A child turns our toy's electronics on and off with one fingertip, through a slot in the lid. I need the piece between the finger and the switch.

Take the middle of the switch body's top as datum, with the lever at mid-travel. The lever is 2 x 1.5 mm, stands 4 mm high and moves 1 mm each way along its 2 mm side. The lid's underside is 5.9 mm up and its outer face 7.9. Its slot is 7.7 mm long in the direction of travel and 4.3 wide, centred on the datum. Under the lid you have 14 x 8 mm of room.

The piece drops over the lever before the lid goes on, and mustn't come out afterwards. The slot has to stay covered at both ends of travel. Expect about 2 N from the finger, indoors and dry. We need 50,000 a year.

The lid can do the retaining, so this is one ABS moulding with a flange wider than the slot and no fastener. The flange is 11 x 5.6 x 1 mm. With the switch at either end, it still covers the slot's far end by 5.5 - 1 - 3.85 = 0.65 mm. It lies 0.5 mm under the lid, so it doesn't rub, and if it lifts by that much the lever is still 3.2 mm inside it.

The socket for the lever is 2.15 x 1.65 mm, which leaves little lost motion. The knob is 5 mm long and stops 0.35 mm short of the slot's ends, so the switch's own stops set the travel. It stands 1 mm proud of the lid, and two shallow grooves across its top give the fingertip a hold. The stem ends 0.3 mm above the switch body. The tool parts on top of the flange, and the sides taper away from there.

CAD program (CadQuery, mm):

```python
"""Slider. Origin on top of the switch's body."""

import math
import cadquery as cq

DRAFT = 1
BOX_TOP = 16.5
BOX_WALL = 2
SLIDER_L = 5
SLIDER_W = 3.6
SLIDER_PLAY = 0.5  # to the ceiling
BOARD_T = 1.6
BOARD_Z = 2.5
BOARD_TOP = BOARD_Z + BOARD_T
SWITCH_H = 4.5
SWITCH_LEVER = (2, 1.5, 4)
SWITCH_TRAVEL = 2


def lean(height, draft=DRAFT):
    return height * math.tan(math.radians(draft))


def block(length, width, start, end, radius=0, draft=DRAFT):
    """A rectangular core or pad along z, narrowing from start toward end."""
    sections = []
    for z, less in ((start, 0), (end, lean(abs(end - start), draft))):
        section = cq.Sketch().rect(length - 2 * less, width - 2 * less)
        if radius:
            section = section.vertices().fillet(radius - less).reset()
        sections.append(section.moved(cq.Location(cq.Vector(0, 0, z))))
    return cq.Workplane("XY").placeSketch(*sections).loft(ruled=True)


SLIDER_FLANGE_L = SLIDER_L + 2 * SWITCH_TRAVEL + 2
SLIDER_FLANGE_Z = BOX_TOP - BOX_WALL - SLIDER_PLAY - BOARD_TOP - SWITCH_H

flange, top = SLIDER_FLANGE_Z, BOX_TOP + 1 - BOARD_TOP - SWITCH_H
lever = cq.Workplane("XY").box(
    SWITCH_LEVER[0] + 0.15, SWITCH_LEVER[1] + 0.15, SWITCH_LEVER[2], centered=(True, True, False)
)
grooves = cq.Workplane("XY", origin=(0, 0, top)).rarray(1.6, 1, 2, 1).box(0.7, SLIDER_W, 0.6)

slider = (
    block(SLIDER_L, SLIDER_W, flange, top, 0.6)
    .union(block(SLIDER_FLANGE_L, SLIDER_W + 2, flange, flange - 1, 0.6))
    .union(block(SLIDER_L - 0.4, SLIDER_W + 0.2, flange - 1, 0.3))
    .cut(lever)
    .cut(grooves)
)

result = slider
```
